The output spindle of a tank mixer carries 25 N m in a jam from a gear to a 19.05 mm mixing shaft, in splashes below and grease above. Measured down from the top of its upper 6205 bearing, the lower 6205 lies at 88 to 103 mm, with a 25.06 mm bore spacer between them under which no grease may pass (O-ring 22 × 2); a 20 mm bore gear with a 6 × 6 × 18 key fills the 28 mm above, under a 3 mm washer and an M16 × 1.5 nut 8 mm high; a 32 mm lip seal runs at 105 to 112 mm; and a 32 mm bore collar sits at 152 to 188 mm between retaining rings. A 12 mm wide key, centred at 170 mm, slides radially into the shaft's notch (26 to 50 mm from its end), pressed by an O-ring at 165 mm, and its head, 28.5 mm long against 20.5 mm at the nose, must stop 11 mm from the axis; 1,500 yearly.

Everything slides on from the ends, so the diameters step down from the tank end: 32 mm at the chuck, 25 mm for the bearings, 20 mm for the gear, then the M16 thread. The spindle is 239 mm long, turned from 316 stainless bar because its lower end lives in splashes. That steel is soft, so the seal's land is hard chromed.

The journals are ground 0.01 mm over 25 mm for a press fit. Between them a 24.9 mm waist lets the lower bearing slide to its place. A 22 mm groove holds the O-ring under the spacer.

The chuck's bore is 19.08 mm and 64 mm deep, which puts the middle of the shaft's notch at the key; 6.4 mm of wall remains, and 4 mm under the O-ring's groove. The key's slot is 22 mm long through the wall and 30 mm long above 11 mm from the axis, and this ledge stops the key's head.

At the gear's keyseat 16.5 mm of metal is left across. A round bar of that size sees 28 MPa in a jam.

The part in CadQuery (millimetres):

```python
"""Spindle. z runs down toward the tank, and the top of the upper bearing, from which the brief measures, is at z = 102."""

import cadquery as cq

BIG_BEARING = (25, 33.6, 52, 15)
COLLAR_RING = (30.3, 37, 1.5)
UPPER_Z = 102
LOWER_Z = 190
PRESS = 0.01
SLIP = 0.02
RUNNING = 0.08
EDGE = 0.5
LEAD_IN = 1
UPPER_END = UPPER_Z + BIG_BEARING[3]
LOWER_END = LOWER_Z + BIG_BEARING[3]
GROOVE_W = 2.15
OUTPUT_SEAT = 20
OUTPUT_KEY = (6, 18, 6.5)
OUTPUT_KEY_Z = 88
SPINDLE_START = 59
SEAT_START = 75
JOURNAL_START = 102.5
SPINDLE_END = 298
SPINDLE_D = 32
NUT_THREAD = 16
WAIST_D, WAIST = 24.9, (UPPER_END + 10, LOWER_Z - 5)  # the lower bearing slides to its seat
SPACER_GROOVE = (22, UPPER_END + 5, 2.7)  # diameter, z, width: an O-ring keeps the grease from passing under the spacer
CHUCK_BORE, CHUCK_DRILL, CHUCK_DEPTH, DETENT_Z = 19.08, 18.5, 64, 272
DETENT_W = 12
DETENT_L = 22
DETENT_HEAD = 30
DETENT_X = (7, 11, 16.5)  # nose, step, back: the nose meets the shaft's flat 0.5 before the steps seat
ORING_Z = 267
ORING_GROOVE = 27
COLLAR_Z = (254, 290)
COLLAR_GROOVES, COLLAR_GROOVE_W = (COLLAR_Z[0] - 1.7, COLLAR_Z[1] + 0.1), 1.6


def rod(d, start, end):
    return cq.Workplane("XY", origin=(0, 0, start)).circle(d / 2).extrude(end - start)


def keyseat(z, width, length, floor):
    return cq.Workplane("YZ", origin=(floor, 0, z)).slot2D(length, width, 90).extrude(SPINDLE_D)


def groove(d, start, width):
    return cq.Workplane("XY", origin=(0, 0, start)).circle(d).circle(d / 2).extrude(width)


spindle = (
    rod(NUT_THREAD, SPINDLE_START, SEAT_START).faces("<Z").chamfer(LEAD_IN)
    .union(rod(OUTPUT_SEAT - SLIP, SEAT_START, JOURNAL_START).faces("<Z").chamfer(EDGE))
    .union(rod(BIG_BEARING[0] + PRESS, JOURNAL_START, LOWER_END).faces("<Z").chamfer(EDGE))
    .union(rod(SPINDLE_D - RUNNING, LOWER_END, SPINDLE_END))
    .cut(groove(WAIST_D, WAIST[0], WAIST[1] - WAIST[0]))
    .cut(rod(CHUCK_BORE, SPINDLE_END - CHUCK_DEPTH, SPINDLE_END))
    .cut(rod(CHUCK_DRILL, SPINDLE_END - CHUCK_DEPTH - 1, SPINDLE_END))
    .faces(">Z").edges().chamfer(LEAD_IN)
)

for z in COLLAR_GROOVES:
    spindle = spindle.cut(groove(COLLAR_RING[0], z, COLLAR_GROOVE_W))

spindle = (
    spindle
    .cut(groove(ORING_GROOVE, ORING_Z - GROOVE_W / 2, GROOVE_W))
    .cut(groove(*SPACER_GROOVE))
    .cut(keyseat(OUTPUT_KEY_Z, *OUTPUT_KEY))
    .cut(keyseat(DETENT_Z, DETENT_W, DETENT_L, 0))
    .cut(keyseat(DETENT_Z, DETENT_W, DETENT_HEAD, DETENT_X[1]))
)

result = spindle
```
